- 100,000 a year; our moulds take at most four slides.
- Front cover of a 12 V DIN rail supply.
- Datum: centre of the seam; x towards the output end, y along the rail, z outward. Room: 105 × 45 mm, z to 31.
- Body: 90 × 40 mm; rebate 88.1 × 38.1, 1.6 deep; ribs within y = ±17.8. Wall channels 9.6 × 0.6 mm lead to four windows 4.4 × 3 mm at x = ±24.3, tops at z = −4.9.
- Terminal board, 85.6 × 37.6 mm: face at z = −1.6; must not lift. Main board reaches z = 16.7.
- Screws for a 3.5 mm blade: x = −38.3, y = 0, ±7.5; x = 38.3, y = ±2.5, ±7.5, ±12.5. Wires to 2.5 mm² enter the ends beneath them, at z = 4.9.
- Trimmer at x = 8.4, 3 mm lamp at 20.5, both y = 8.
- Label 66 × 32 mm.
- 100 N pull; 50 °C air; no 12 mm finger enters; flame-retardant.

The cap has to snap shut, hold against 100 N and leave every screw and wire within reach. I injection-mould it in flame-retardant ABS V0, parted at the seam. End slides form the wire windows and side slides the barbs, which uses all four.

- **Tabs:** four, 9 mm wide and 1 mm thick, with 3.6 mm barbs. Each takes 100 / 4 = 25 N. I estimate 26 MPa in them, still to be tested.
- **Lip:** it reaches 1.3 mm into the rebate and stops 0.3 mm above the terminal board, which traps the board. It is interrupted at the tabs so that they can bend from the seam.
- **Screw holes:** 4.8 mm at the mains end. At the output's 5 mm pitch that would leave 0.2 mm between holes, so those are 4.2 mm and leave 0.8 mm.
- **Wire windows:** 4 × 5 mm, one for each pole.
- **Front:** a 3.4 mm hole clears the lamp, and a 0.2 mm recess locates the label.

CAD program (build123d, mm):

```python
"""Cap."""

from math import radians, tan
from build123d import *

DOWN = (Align.CENTER, Align.CENTER, Align.MAX)
CUT = Mode.SUBTRACT
length, width, height, seam = 90, 40, 100, 78.8
wall = 2
corner = 1.2
draft = 0.5
play, slack = 0.2, 0.3  # clearance a side, and over a whole size
lip_w, lip_h = 0.95, 1.3  # rebate of the seam
window_pitch = 48.6
window_top = 73.9
barb, barb_w, barb_h, barb_land, barb_r = 1.2, 3.6, 2.1, 0.4, 0.5
tab_l = 24.1
tab_w = 9
tab_t = 1
channel_depth = 0.6
tab_y = width / 2 - wall + channel_depth - play / 2
crown_r, cap_round, cap_draft, knee_z, knee_angle = 320, 1.5, 1, 91, 16
mains_hole = 4.8
output_hole = 4.2
trim_hole = 3.8
trim_x, lamp_x, control_y = 8.4, 20.5, 8
label_l, label_w, label_r, label_t = 66, 32, 3, 0.2
lead_in = 0.5
deck = seam - lip_h - slack  # the terminal board's face
terminal_x, mains_pitch, output_pitch = 38.3, 7.5, 5
mains_ys = [(1 - k) * mains_pitch for k in range(3)]
output_ys = [(2.5 - k) * output_pitch for k in range(6)]
poles = [(-1, y) for y in mains_ys] + [(1, y) for y in output_ys]  # end of the case, and y
entry_w = 4
entry_h = 5
entry_z = 6.5
lamp_d = 3


def both_sides(edge):
    return edge + [(-x, y) for x, y in reversed(edge)]


def crown(depth):
    """All that lies more than depth under the cap's bowed face; origin at the seam."""
    with BuildPart() as drum:
        with Locations((0, 0, height - seam - crown_r)):
            Cylinder(crown_r - depth, 2 * width, rotation=(90, 0, 0))
    return drum.part


def cap_form(inset):
    """The cap's outside, or with an inset its inside."""
    knee, top = knee_z - seam, height - seam + 1
    lean, x, y = tan(radians(cap_draft)), length / 2 - inset, width / 2 - inset
    with BuildPart() as form:
        with BuildSketch(Plane.XZ):
            end = [(x, 0), (x - knee * lean, knee), (x - knee * lean - (top - knee) * tan(radians(knee_angle)), top)]
            Polygon(*both_sides(end), align=None)
        extrude(amount=width, both=True)
        with BuildSketch(Plane.YZ):
            Trapezoid(2 * y, top, 90 - cap_draft, align=(Align.CENTER, Align.MIN))
        extrude(amount=length, both=True, mode=Mode.INTERSECT)
        add(crown(inset), mode=Mode.INTERSECT)
        edges = [e for e in form.edges() if e.center().Z > knee + 1 or (e.center().Z > 1 and abs(e.center().Y) > 1)]
        fillet(edges, cap_round - inset / 3)
    return form.part


top, catch = height - seam, window_top - seam - play / 2
with BuildPart() as cap:
    add(cap_form(0))
    add(cap_form(wall), mode=CUT)
    with BuildSketch():
        RectangleRounded(length - 2 * lip_w - slack, width - 2 * lip_w - slack, corner)
        RectangleRounded(length - 2 * wall, width - 2 * wall, corner / 2, mode=CUT)
        with GridLocations(window_pitch, 0, 2, 1):
            Rectangle(tab_w + wall, width, mode=CUT)
    extrude(amount=-lip_h)
    # Four snap tabs; the lip stops short of them, so that they bend from the seam, and the walls give with them
    with BuildSketch(Plane.XY.offset(catch - barb_land)):
        with GridLocations(window_pitch, 2 * tab_y + lead_in - tab_t, 2, 2):
            Rectangle(tab_w, tab_t + lead_in)
    extrude(amount=tab_l, taper=-draft)
    with BuildPart(mode=CUT) as relief:
        with GridLocations(window_pitch, 2 * tab_y + 2 * wall, 2, 2):
            Box(tab_w + wall, 2 * wall, tab_l, align=DOWN)
        fillet(relief.edges().filter_by(Axis.X), lead_in)
    # Each ends in a ramped barb with round corners, which stands just under the body's outside
    with BuildPart():
        with BuildSketch(Plane.XZ.offset(tab_y - tab_t)) as tips, Locations((0, catch)):
            with GridLocations(window_pitch, 0, 2, 1):
                Rectangle(barb_w, barb_h, align=(Align.CENTER, Align.MAX))
            fillet(tips.vertices().group_by(Axis.Y)[0], barb_r)
        extrude(amount=tab_t + barb)
        with BuildSketch(Plane.YZ), Locations((-tab_y, catch - barb_h)):
            Polygon((0, 0), (-barb, barb_h - barb_land), (-barb, 0), align=None)
        extrude(amount=length, both=True, mode=CUT)
        mirror(about=Plane.XZ)
    # Label recess, holes in the face, and wire windows in the ends
    with BuildPart(mode=CUT):
        with BuildSketch():
            RectangleRounded(label_l + 2 * play, label_w + 2 * play, label_r + play)
        extrude(amount=top + 1)
        add(crown(label_t), mode=CUT)
    with BuildSketch(Plane.XY.offset(top)):
        with Locations(*[(-terminal_x, y) for y in mains_ys]):
            Circle(mains_hole / 2)
        with Locations(*[(terminal_x, y) for y in output_ys]):
            Circle(output_hole / 2)
        with Locations((trim_x, control_y)):
            Circle(trim_hole / 2)
        with Locations((lamp_x, control_y)):
            Circle(lamp_d / 2 + play)
    extrude(amount=-3 * wall, mode=CUT)
    with Locations(*[(end * length / 2, y, deck + entry_z - seam) for end, y in poles]):
        Box(3 * wall, entry_w, entry_h, mode=CUT)

result = cap.part
```
